A ship's chronometer movement is closed from below by this housing, 250 a year, which turns right over inside a gimbal ring of 72 mm inner radius centred on its pivots. Taking the pivots' level and the vertical axis as datum, its upper edge is soldered into a brass rim bored 113.1 mm, between 7 mm below and 5 mm above; the movement is 100 mm across down to 32 mm, and within 42 mm of the axis reaches down to 48 mm. The floor takes an 8 mm winding key at x 19.1, y 17.7, an M3 shutter screw at 5.1, 17.7, a pressed 2 mm stop pin at -1.9, 13.7, and two M3 screws for a 120 g balance weight at -13.3, -34.5 and 36.3, -7.1.

The movement needs 48 mm of depth, so with a 3 mm floor the outside lies 52 mm below the pivots, leaving 1 mm inside. The rim fixes the outside at 113 mm. With a square corner, the furthest point would be hypot(56.5, 52) = 77 mm from the pivots, and would strike the ring. A 14 mm corner radius brings it to 71 mm, 1 mm clear, and still leaves a flat floor out to 42.5 mm for the weight.

A generous corner also suits spinning. I spin the bowl from soft brass sheet over a mandrel; turned from solid, a piece of about 0.7 kg would begin as a 4.9 kg billet. Brass takes the solder at the rim. The holes are drilled afterwards: 9.5 mm for the key, 3.4 mm for the three screws, and 1.98 mm so that the stop pin presses in.

The model, in CadQuery:

```python
"""Bowl."""

import cadquery as cq
from math import acos, atan2, cos, degrees, radians, sin


def polar(radius, angle):
    return cq.Vector(radius * cos(radians(angle)), radius * sin(radians(angle)))


def bearing(start, end):
    return degrees(atan2(end.y - start.y, end.x - start.x))


def meet(a, reach_a, b, reach_b):
    """The point at these distances from a and b, on the right of the way from a to b."""
    span = (b - a).Length
    return a + polar(reach_a, bearing(a, b) - degrees(acos((reach_a**2 + span**2 - reach_b**2) / (2 * reach_a * span))))


def centres(wheel, pinion):
    (wheel_teeth, module), (pinion_teeth, _) = wheel, pinion
    return module * (wheel_teeth + pinion_teeth) / 2


BOWL_R, BOWL_T, BOWL_LOW, BOWL_TOP, BOWL_CORNER = 56.5, 3, -52, 5, 14
SHUTTER_ARM = 14
SHUTTER_OPEN = 60
SHUTTER_PIN_R = 8
SHUTTER_PIN_AT = 180 + SHUTTER_OPEN / 2
WINDER_D = 8
POISE_WAY = 299
POISE_SCREWS = [polar(37, POISE_WAY + a) for a in (-50, 50)]
DOWEL = 2
# teeth, module
GREAT, CENTRE_PINION = (90, 0.5), (14, 0.5)  # 8.75 turns of the fusee last 56 hours
INDICATOR_WHEEL, INDICATOR_PINION = (120, 0.3), (12, 0.3)
CENTRE = cq.Vector(0, 0)
INDICATOR = cq.Vector(0, 23)
FUSEE = meet(CENTRE, centres(GREAT, CENTRE_PINION), INDICATOR, centres(INDICATOR_WHEEL, INDICATOR_PINION))
SHUTTER = FUSEE - cq.Vector(SHUTTER_ARM, 0)


def floor_holes(points, d):
    """Cutters through the floor of the bowl."""
    return cq.Workplane("XY", origin=(0, 0, BOWL_LOW)).pushPoints(points).circle(d / 2).extrude(BOWL_T)


result = (
    cq.Workplane("XY", origin=(0, 0, BOWL_LOW))
    .circle(BOWL_R)
    .extrude(BOWL_TOP - BOWL_LOW)
    .faces("<Z")
    .edges()
    .fillet(BOWL_CORNER)
    .faces(">Z")
    .shell(-BOWL_T)
    .cut(floor_holes([FUSEE], WINDER_D + 1.5))
    .cut(floor_holes([SHUTTER, *POISE_SCREWS], 3.4))
    .cut(floor_holes([SHUTTER + polar(SHUTTER_PIN_R, SHUTTER_PIN_AT)], DOWEL - 0.02))
)
```
